A small camera swings inside a clear tube, dry, at up to 300 m (3 MPa outside). Two identical caps close the tube; 50 a year.

Datum: the tube's axis and its end face. The tube is 100 mm outside and 80 inside. Outside the cap stands a flat bracket, 14 mm from the tube's end, that carries the whole unit. Its M4 screws lie 10 mm forward of the axis, 12 above and 12 below, and reach 8 mm in. The bracket covers everything forward of 5 mm behind the axis.

One cap also holds a micro servo whose output must lie on the axis. Its case is 22 x 12 mm with corners rounded to 2.5, centred 5.5 forward, and goes 13.5 deep behind its lugs. The lugs take M2 screws 28 apart and sit 12 mm inside the tube's end. That cap takes a connector too, M10 x 1, 10 long, for a plug 20 across; the other takes a blanking plug.

The sea presses each cap onto the tube with 3.0 x 5,027 mm² = 15 kN, so no screws need hold it there. The flange spreads this over the tube's end at about 6 MPa.

Acetal is turned from bar and can't corrode. The cap is 26 mm thick in the middle, of which 12 mm is a spigot of 79.9 mm diameter with a groove for a 2.5 mm O-ring. A solid disc of that thickness would bend at about 9 MPa, which leaves acetal room for the servo's pocket.

The servo sinks into a milled pocket 14 mm deep, offset by 5.5 mm so that its output is on the axis. 12 mm of wall stays behind it. The connector's port lies 24 mm behind the axis, clear of pocket and bracket. Blind M4 threads take the bracket's screws, so they open no leak path. Both caps have every feature, so either fits either end.

The model, in build123d:

```python
"""Rear camera cap. Z runs outward along the tube's axis from the tube's middle, so that the tube's end face lies at Z = 38; X points forward."""

from build123d import *

PITCH = {2: 0.4, 3: 0.5, 4: 0.7, 5: 0.8, 6: 1, 8: 1.25}  # ISO coarse threads
FINE = 1  # pitch of the M10 port
GROOVE = {1.5: (1.25, 2), 2: (1.5, 2.65), 2.5: (2, 3.15)}  # O-ring cord: depth from the bore, width
PLAY = 0.1  # taken off every spigot
PORT = 10
PORT_THREAD = 10
SIDES = (-1, 1)  # both ways from a middle
REAR_D = 100
REAR_BORE = 80
REAR_Y = (26, 38, 52)
REAR_SEAL_Y = 30
REAR_PORT = -24
REAR_SCREWS = [(10, -12), (10, 12)]
SERVO = (22, 12, 15)
SERVO_OFFSET = 5.5
SERVO_LUGS = 28


def spot(at, way, across=None):
    return Plane(origin=at, x_dir=across, z_dir=way).location


def on_face(z, way, points):
    return [spot((x, y, z), (0, 0, way), (1, 0, 0)) for x, y in points]


REAR_CAP_PORT = on_face(REAR_Y[2], 1, [(REAR_PORT, 0)])
SERVO_POINTS = [(SERVO_OFFSET + s * SERVO_LUGS / 2, 0) for s in SIDES]


def corner_treated(sketch, points):
    """Rounds ("R4") or chamfers ("C1") the corners that say so."""
    for x, y, how in (p for p in points if len(p) > 2):
        corner = sketch.vertices().sort_by_distance((x, y, 0))[0]
        (fillet if how[0] == "R" else chamfer)(corner, float(how[1:]))


def outline(points, plane=Plane.XY):
    with BuildSketch(plane) as shape:
        Polygon(*[p[:2] for p in points], align=None)
        corner_treated(shape, points)
    return shape.sketch


def half_section(points):
    """Corners as (diameter, z), to be revolved about Z."""
    return outline([(p[0] / 2, *p[1:]) for p in points], Plane.XZ)


def rounded(points, r):
    return [(*p, f"R{r}") for p in points]


def pocket(x, y, z, r=5):
    """The floor of a pocket between two values on X and on Y."""
    return outline(rounded([(x[0], y[0]), (x[1], y[0]), (x[1], y[1]), (x[0], y[1])], r), Plane.XY.offset(z))


def ring(bore, d, z0, z1, mode=Mode.ADD):
    revolve(half_section([(bore, z0), (d, z0), (d, z1), (bore, z1)]), mode=mode)


def groove(seat, z, cord):
    depth, width = GROOVE[cord]
    ring(seat - 2 * depth, seat + 1, z, z + width, Mode.SUBTRACT)


def drilled(spots, d, depth):
    with Locations(*spots):
        Cylinder(d / 2, depth, align=(Align.CENTER, Align.CENTER, Align.MAX), mode=Mode.SUBTRACT)


def tapped(spots, size, depth, pitch=None):
    """A blind thread, with its core hole three pitches deeper."""
    pitch = pitch or PITCH[size]
    drilled(spots, size, depth)
    drilled(spots, size - pitch, depth + 3 * pitch)


def servo_pocket():
    (length, width, depth), x = SERVO, SERVO_OFFSET
    return pocket([x + s * (length / 2 + 0.3) for s in SIDES], [s * (width / 2 + 0.3) for s in SIDES], REAR_Y[0] + depth - 1, 2.7)


(y0, y1, y2), spigot = REAR_Y, REAR_BORE - PLAY
with BuildPart() as cap:
    revolve(half_section([(0, y0), (spigot, y0, "C1"), (spigot, y1), (REAR_D, y1), (REAR_D, y1 + 8, "R4"), (REAR_D - 30, y2, "R4"), (0, y2)]))
    groove(REAR_BORE, REAR_SEAL_Y, 2.5)
    extrude(servo_pocket(), SERVO[2] - 1, dir=(0, 0, -1), mode=Mode.SUBTRACT)
    drilled(REAR_CAP_PORT, PORT, PORT_THREAD + 2)
    drilled(REAR_CAP_PORT, PORT - FINE, y2 - y0)
    tapped(on_face(y2, 1, REAR_SCREWS), 4, 10)
    tapped(on_face(y0, -1, SERVO_POINTS), 2, 6)

result = cap.part
```
